Cleaners must be able to pull a worn scrubbing roller out sideways through the brush deck's side plate. This part closes that opening and carries the roller's free end. Origin: roller axis, on the plate's outer face; y to the side, z up.

1. The opening is 83 mm round and runs out through the plate's lower edge, 30 mm below the axis.
2. The roller's journal is 8 mm and runs in a 608 bearing (8 x 22 x 7), whose inner side lies 8 mm outside the plate.
3. The plate has M4 threads at (-45, 25) and (50.5, -10).
4. A lifting rope passes on the outside. Its 16 mm end eye is at (70, -8), and the rope runs towards (40, 50). Do not touch either.
5. Load: 40 N across the bearing at 800 rpm, with splashes and detergent.

Needed: 3,000 a year. It comes off with a hex key.

Cover and bearing support can be one piece, because 40 N is little. At 3,000 a year an ABS moulding pays for its tool, and ABS bears detergent splashes.

The door is a shallow cup with 2.5 mm walls and a degree of draft, drawn straight off the plate. It covers the round opening and reaches down to about the plate's lower edge. Its upper corner on the rope's side is cut off at 45 degrees, which leaves the rope and its end fitting about 3 mm.

A ring inside the cup takes the bearing. Moulded bores shrink unevenly, so I mould the ring undersize and mill the seat to 22.04 mm, 7 mm deep. The bearing is then bonded in with epoxy.

Two M4 cap screws hold the door. They sit in wells with 4 mm floors on the plate, so tightening them squeezes solid plastic and does not bend the cup. A raised rectangular cap and two fine grooves mark the outside.

CAD program (CadQuery, mm):

```python
"""Bearing door. x points out of the plate; the roller's axis meets the plate's outer face at (266, -66, 68), not at the origin."""

import math
import cadquery as cq

X, Z = cq.Vector(1, 0, 0), cq.Vector(0, 0, 1)


def box(x0, x1, y0, y1, z0, z1):
    return cq.Workplane(origin=(x0, y0, z0)).box(x1 - x0, y1 - y0, z1 - z0, centered=False)


def cone(at, way, d0, d1, length):
    return cq.Solid.makeCone(d0 / 2, d1 / 2, length, cq.Vector(*at), way)


def rod(at, way, d, length):
    return cq.Solid.makeCylinder(d / 2, length, cq.Vector(*at), way)


def rounded(x, w, h, r, at=(0, 0)):
    """A rounded rectangle at x, with y across and z up."""
    corners = [(at[0] + sx * w / 2, at[1] + sy * h / 2, r) for sx, sy in ((1, 1), (-1, 1), (-1, -1), (1, -1))]
    return outline(x, corners)


def outline(x, corners):
    """A polygon at x, with y across and z up; a corner's third number is its radius."""
    path = cq.Workplane("YZ", origin=(x, 0, 0))
    spots = [cq.Vector(c[0], c[1]) for c in corners]
    for k, (here, c) in enumerate(zip(spots, corners)):
        radius = c[2]
        a, b = (spots[k - 1] - here).normalized(), (spots[(k + 1) % len(spots)] - here).normalized()
        half = math.acos(a.dot(b)) / 2
        back = radius / math.tan(half)
        start = here + a * back
        path = path.lineTo(start.x, start.y) if k else path.moveTo(start.x, start.y)
        if radius:
            middle = here + (a + b).normalized() * (radius / math.sin(half) - radius)
            end = here + b * back
            path = path.threePointArc((middle.x, middle.y), (end.x, end.y))
    return path.close()


def parallel(path, by):
    """Straight runs with rounded corners (u, v, radius), moved to their left by a distance."""
    ways = [cq.Vector(b[0] - a[0], b[1] - a[1]).normalized() for a, b in zip(path, path[1:])]
    out = []
    for corner, a, b in zip(path, ways[:1] + ways, ways + ways[-1:]):
        shift = Z.cross(a + b) * (by / (1 + a.dot(b)))
        radius = corner[2] - math.copysign(1, a.cross(b).z) * by if len(corner) > 2 else 0
        out.append((corner[0] + shift.x, corner[1] + shift.y, radius))
    return out


ROLLER_V = 66
ROLLER_Z = 68
PLATE_X, PLATE_T = 262, 4
OUTER_X = PLATE_X + PLATE_T
COVER_WALL = 2.5
WELL_FLOOR = 4
DOOR_X, CAP_X, CAP, CAP_AT, IDLER_X = 284, 304, (40, 28), (-57, 77), 274
DOOR = [(-118, 110, 4), (-118, 54, 4), (-104, 39, 4), (-9, 39, 4), (-9, 78, 14), (-41, 110, 14)]
DOOR_SCREWS, IDLER_SEAT = [(-111, 93), (-15.5, 58)], (22.04, 7)  # the seat is milled, and a 608 bearing is bonded in with epoxy


def cup(section, x0, x1, wall, edge):
    """Outside and inside of a cover that opens towards -x, with a degree of draft and a rounded edge."""
    return [
        section(x0 - 1 - inset, inset)
        .extrude(x1 - x0 + 1, taper=1)
        .faces(">X")
        .edges()
        .fillet(max(edge - inset, 0.6))
        for inset in (0, wall)
    ]


def door_section(x, inset):
    return outline(x, parallel([DOOR[-1][:2], *DOOR, DOOR[0][:2]], inset)[1:-1])


def cap_section(x, inset):
    return rounded(x, CAP[0] - 2 * inset, CAP[1] - 2 * inset, 4 - inset, CAP_AT)


door_outside, door_inside = cup(door_section, OUTER_X, DOOR_X, COVER_WALL, 1.5)
cap_outside, cap_inside = cup(cap_section, DOOR_X - 4, CAP_X, COVER_WALL, 3)

groove = [(-100, 99), (-46, 99, 12), (-28, 81)]
outside = (
    door_outside.union(cap_outside)
    .cut(box(DOOR_X - 0.6, DOOR_X + 1, -125, CAP_AT[0] - CAP[0] / 2 - 1, 75.5, 76.5))
    .cut(outline(DOOR_X - 0.6, parallel(groove, 0.5) + parallel(groove, -0.5)[::-1]).extrude(2))
)

# (diameter, distance along the roller's axis) corners
housing_profile = [(21.2, 0), (26, 0), (26.6, CAP_X - IDLER_X), (19.5, CAP_X - IDLER_X), (20, 6.6), (21, 6.6)]
housing = (
    cq.Workplane("XZ", origin=(IDLER_X, -ROLLER_V, ROLLER_Z))
    .polyline([(x, d / 2) for d, x in housing_profile])
    .close()
    .revolve(360, (0, 0, 0), (1, 0, 0))
)
inside = door_inside.union(cap_inside).cut(housing)

for p in DOOR_SCREWS:
    outside = outside.cut(cone((OUTER_X + WELL_FLOOR, *p), X, 7.6, 8.2, 17)).cut(rod((OUTER_X - 2, *p), X, 4.5, 7))
    inside = inside.cut(cone((OUTER_X - 0.5, *p), X, 10.8, 11.5, 17))

door = (
    outside.cut(inside)
    .intersect(box(OUTER_X, 350, -200, 200, -20, 220))
    .cut(rod((IDLER_X, -ROLLER_V, ROLLER_Z), X, *IDLER_SEAT))
)

result = door
```
